- Joins a camera gimbal's hanging arm to the horizontal tube that carries it.
- Tube: 25 mm outside, aluminium. The head must slide along it for balance, then lock with a hand key.
- Arm: two upright 3 mm plates, square to the tube and 12 mm apart inside. Their top edges lie 17 mm below the tube's axis and are 32 mm wide.
- Both plates have holes 23 mm below the axis: 3.2 mm at 4 mm each side of centre, and reamed 4.02 mm at 11 mm each side.
- Worst load, at 2 g: 165 N down, with 29 N m trying to swing the arm along the tube. The roll motor adds 1.5 N m about the tube.
- 200 a year.

The 29 N m is the hard part. Between plates whose middles are 15 mm apart it becomes 29 / 0.015 = 1.9 kN up in one and down in the other. Screws in clearance holes would slip under that. Two 4 mm dowels, pressed into 3.98 mm holes, take it instead. With the weight and the motor's torque that is 1.04 kN each, or 83 MPa in shear. Four M3 screws, two from each side, only hold the plates against the tongue.

The head is a slit collar, milled from 6061-T6 bar and bored to 25.1 mm. It grips 30 mm of tube, which spreads the moment. Below 16 mm from the axis, both ends are cut back to a 12 mm tongue that fits between the plates and clears their top edges by 1 mm.

A 1.5 mm slit opens to one side. Two M3 screws across it lock the head; slackened, they let it slide. That is why the bore is 0.1 mm wider than the tube: at 25 mm it would leave no clearance, and the head would stick. The slit closes by about π × 0.1 = 0.3 mm before the head grips, well within its 1.5 mm.

The part in CadQuery (millimetres):

```python
"""Arm head. A slit collar on the pan tube, with a tongue between the arm's plates. The tube's axis is z, and y points up."""

import cadquery as cq


def both_x(half):
    """The points and their mirror images in x, in order round an outline."""
    return half + [(-x, y) for x, y in reversed(half) if x]


M3_FREE = 3.4
TUBE_D = 25
STANDOFF_H = 12
HEAD_L, HEAD_LUG, HEAD_CHIN, HEAD_SIDE, HEAD_SLIT = 30, 7, 16, 23, 1.5
HEAD_BORE = TUBE_D + 0.1  # slides on the tube until the screws pinch it
HEAD_PINCH = [(19, 7), (19, 23)]  # across, along the tube
HEAD_SCREWS, HEAD_DOWELS = both_x([(4, -23)]), both_x([(11, -23)])
ARM_DOWEL_TIGHT = 3.98

cheek = (HEAD_L - STANDOFF_H) / 2
head = (
    cq.Workplane("XY")
    .polyline([(-16, -30), (16, -30), (16, -15), (HEAD_SIDE, -10), (HEAD_SIDE, HEAD_LUG), (13.5, HEAD_LUG), (7, 15), (-8, 15), (-16, 7)])
    .close()
    .extrude(HEAD_L)
    .edges("|Z")
    .edges(
        cq.selectors.NearestToPointSelector((16, -15, HEAD_L / 2))
        + cq.selectors.NearestToPointSelector((13.5, HEAD_LUG, HEAD_L / 2))
    )
    .fillet(5.5)
)
head = head.cut(cq.Workplane("XY").circle(HEAD_BORE / 2).extrude(HEAD_L))
for start in (0, HEAD_L - cheek):
    head = head.cut(
        cq.Workplane("XY", origin=(0, -40, start)).box(60, 40 - HEAD_CHIN, cheek, centered=(True, False, False))
    )
head = head.cut(cq.Workplane("XY").box(30, HEAD_SLIT, HEAD_L, centered=(False, True, False)))
head = head.cut(cq.Workplane("XY").pushPoints(HEAD_SCREWS).circle(3 / 2).extrude(HEAD_L))
head = head.cut(cq.Workplane("XY").pushPoints(HEAD_DOWELS).circle(ARM_DOWEL_TIGHT / 2).extrude(HEAD_L))

# sketch in x and z; depth runs to -y
head = head.cut(cq.Workplane("XZ", origin=(0, HEAD_LUG, 0)).pushPoints(HEAD_PINCH).circle(M3_FREE / 2).extrude(HEAD_LUG))
head = head.cut(cq.Workplane("XZ").pushPoints(HEAD_PINCH).circle(3 / 2).extrude(HEAD_CHIN))

result = head
```
